Two parallel steel legs, tubes of 19 × 0.7 mm, stand with their centrelines 30 mm either side of a common middle. Their feet splay outward, so a load on the feet tries to twist each leg about its own length, in opposite senses. We want a cross tie that makes the pair a rigid frame.

Each leg has a round 8.4 mm hole in the wall that faces the middle, and none in the far wall. The tie enters both holes and is joined to the legs for good. Two ties are used per pair, far apart; assume that one of them takes the whole twist, 10 N·m. The legs are painted afterward and used indoors. There is one such pair per board, so 300,000 ties a year.

If the tie were held only in the near wall, a 0.7 mm sheet would have to take the whole twist. So it goes on across the tube and stands on the inside of the far wall, and is welded at both walls.

It is a solid 8 mm rod of S355, cut from straightened wire, 76.9 mm long. The twist bends it with 10,000 / 50.3 mm³ = 199 MPa. An 8 mm tube with a 0.8 mm wall would see 337 MPa, too near the 355 MPa yield, and would offer only a thin ring to weld.

Both ends are chamfered by 1.5 mm. The 5 mm tip that remains seats in the curve of the far wall and concentrates the current for a projection weld, with the electrode outside the leg. The chamfer also leads the rod into the 8.4 mm hole.

The part in CadQuery (millimetres):

```python
"""Short brace."""

from math import sqrt
import cadquery as cq

TUBE_D, TUBE_WALL = 19, 0.7
INNER_X = 30
BRACE_D = 8
BRACE_POINT = 1.5
BRACE_SEAT = sqrt((TUBE_D / 2 - TUBE_WALL) ** 2 - (BRACE_D / 2 - BRACE_POINT) ** 2)  # its tip stands on the leg's far wall
leg_x = INNER_X

rod = (
    cq.Workplane("YZ")
    .circle(BRACE_D / 2)
    .extrude(leg_x + BRACE_SEAT, both=True)
    .edges("%CIRCLE")
    .chamfer(BRACE_POINT)
)

result = rod
```
